The last gear of a chain hoist drives the chain wheel's shaft. That shaft is already in the housing when the gear arrives, meshed with the rest of the train, and an assembler pushes the set in by hand.

From the face of the shaft's bearing, z = 0, in mm:

- shaft seat 16.98 in diameter; key 5 × 5 × 16 at z = 4 to 20; a 17 mm circlip bears at z = 23;
- bearing 6203: only its inner ring, 24.4 outside, may be touched;
- round the bearing, a retaining ring 35 inside, and a housing neck of 48 diameter up to z = 4;
- pinion: 19 teeth, module 1.5, z = 4 to 24, centres 45.75 apart.

The gear runs at 150 rpm with 18.7 N m, in grease. A snagged hook may put 95 N m on it once; the teeth must not break. Make 4,000 a year.

Centres of 45.75 mm and 19 teeth of module 1.5 call for 42 teeth here. The gear has to go on by hand, so its bore is ground to 17 mm, 0.02 mm over the seat, and the circlip holds it.

The teeth run from z = 5 to 23: 18 mm wide, 1 mm clear of the housing neck. A hub bridges the 5 mm to the bearing. It is 30 mm across, less than the retaining ring's 35, and tapers to 24 mm at its end, so that it touches the inner ring only.

I use 16MnCr5, turned, broached, hobbed and case-hardened. At 95 N m the tooth force is 95 / 0.0315 = 3,020 N, about 280 N/mm² at the root.

The key is the weak point. Over 11 mm of straight flank, 2 mm high, it sees about 510 N/mm² and may bruise in a snag. Its length is given, so I accept that.

CAD program (build123d, mm):

```python
"""Third gear. Its axis is z, and places called x lie along it. The bearing's face, z = 0 in the brief, is at z = -33 here, and the gear runs from there toward -z, to -56."""

from math import acos, cos, degrees, pi, radians, sin, tan
from build123d import *

def polar(radius, angle, centre=(0, 0)):
    return (centre[0] + radius * cos(radians(angle)), centre[1] + radius * sin(radians(angle)))


LEAD_IN = 0.5
STAGES = [(1, 14, 60, 0.3), (1.5, 18, 38, 0), (1.5, 19, 42, 0)]
BACKLASH = 0.05
PINION_X = [(-69, -57), (-83.5, -68), (-57, -37)]
GEAR_X = [(-68, -58), (-83, -69), (-56, -38)]
WHEEL_BEARING_X = (-33, 19)
KEYS = {"first": (5, 12, 14, -58), "second": (5, 12, 16, -77), "third": (5, 16, 17, -45), "wheel": (5, 22, 16, 0), "brake": (4, 8, 12, 59.5)}  # DIN 6885: width, length, shaft, x
KEYWAY_R = 0.5
THIRD_HUB = (30, 24)
CUT = Mode.SUBTRACT


def turned(profile, at=Plane.XY, mode=Mode.ADD):
    """Revolves (radius, height) corners about the normal of one plane or several. A pair of points is an arc through the first; a third number rounds that corner."""
    with BuildSketch() as half:
        with BuildLine():
            here = profile[0][:2]
            for step in [*profile[1:], profile[0]]:
                if isinstance(step[0], tuple):
                    ThreePointArc(here, *step[:2])
                    here = step[1]
                else:
                    Line(here, step[:2])
                    here = step[:2]
        make_face()
        for corner in profile:
            if len(corner) > 2:
                fillet(half.vertices().sort_by_distance(corner[1] if isinstance(corner[0], tuple) else corner[:2])[0], corner[2])
    solid = revolve(Plane.XZ * half.sketch, Axis.Z, mode=Mode.PRIVATE).solid()
    add([solid.moved(plane.location) for plane in (at if isinstance(at, list) else [at])], mode=mode)


def prism(outline, start, end, at=Plane.XY, mode=Mode.ADD):
    extrude(at.offset(start) * outline, end - start, dir=at.z_dir, mode=mode)


def figure(*corners):
    """A polygon; a third number rounds that corner."""
    with BuildSketch() as outline:
        with BuildLine():
            Polyline([c[:2] for c in corners], close=True)
        make_face()
        for c in corners:
            if len(c) > 2:
                fillet(outline.vertices().sort_by_distance(c[:2])[0], c[2])
    return outline.sketch


def gear_sizes(stage, wheel):
    """Module, teeth and profile shift of a stage's pinion or wheel."""
    return STAGES[stage][0], STAGES[stage][1 + wheel], STAGES[stage][3] * (-1 if wheel else 1)


def tip_d(stage, wheel):
    m, count, shift = gear_sizes(stage, wheel)
    return m * (count + 2 + 2 * shift)


def cut_teeth(stage, wheel):
    """Cuts involute teeth of 20 degrees, one of them on +x."""
    m, count, shift = gear_sizes(stage, wheel)
    alpha, pitch_r = radians(20), m * count / 2
    base, over, root = pitch_r * cos(alpha), tip_d(stage, wheel) / 2 + 0.2 * m, pitch_r - m * (1.25 - shift)
    at_base = (m * (pi / 2 + 2 * shift * tan(alpha)) - BACKLASH * m) / 2 / pitch_r + tan(alpha) - alpha
    low = max(base, root + 0.3 * m)
    flank = [(r, 180 / count - degrees(at_base - tan(acos(base / r)) + acos(base / r))) for r in (low + (over - low) * (k / 4) ** 1.5 for k in range(5))]
    with BuildSketch() as gap:
        with BuildLine():
            floor = flank[0][1] - degrees(0.3 * m / root)
            for s in (-1, 1):
                side = Spline([polar(r, s * half) for r, half in flank])
                TangentArc(side @ 0, polar(root, s * floor), tangent=-(side % 0))
            ThreePointArc(*(polar(root, s * floor) for s in (-1, 0, 1)))
            ThreePointArc(*(polar(over, s * flank[-1][1]) for s in (-1, 0, 1)))
        make_face()
    with BuildSketch() as gaps:
        with PolarLocations(0, count, 180 / count):
            add(gap.sketch)
    prism(gaps.sketch, *(GEAR_X if wheel else PINION_X)[stage], mode=CUT)


def key_floor(name):
    width, _, shaft, _ = KEYS[name]
    return shaft / 2 - (width + 1) / 2


def keyway(name):
    """The section of a hub's keyway, from the axis out."""
    half, top = KEYS[name][0] / 2, key_floor(name) + KEYS[name][0] + 0.3
    return figure((0, -half), (top, -half, KEYWAY_R), (top, half, KEYWAY_R), (0, half))


def keyed_bore(name, start, end):
    r = KEYS[name][2] / 2
    turned([(0, start), (r + LEAD_IN, start), (r, start + LEAD_IN), (r, end - LEAD_IN), (r + LEAD_IN, end), (0, end)], mode=CUT)
    prism(keyway(name), start, end, mode=CUT)


def gear_rim(stage):
    """The start of a wheel's profile: its left face and chamfered rim."""
    r, (left, right) = tip_d(stage, True) / 2, GEAR_X[stage]
    return [(0, left), (r - LEAD_IN, left), (r, left + LEAD_IN), (r, right - LEAD_IN), (r - LEAD_IN, right)]


(left, right), nose = GEAR_X[2], WHEEL_BEARING_X[0]
root, tip = (d / 2 for d in THIRD_HUB)
with BuildPart() as gear:
    turned([*gear_rim(2), (root, right, 1.5), (root, nose - root + tip), (tip, nose), (0, nose)])
    keyed_bore("third", left, nose)
    cut_teeth(2, True)

result = gear.part
```
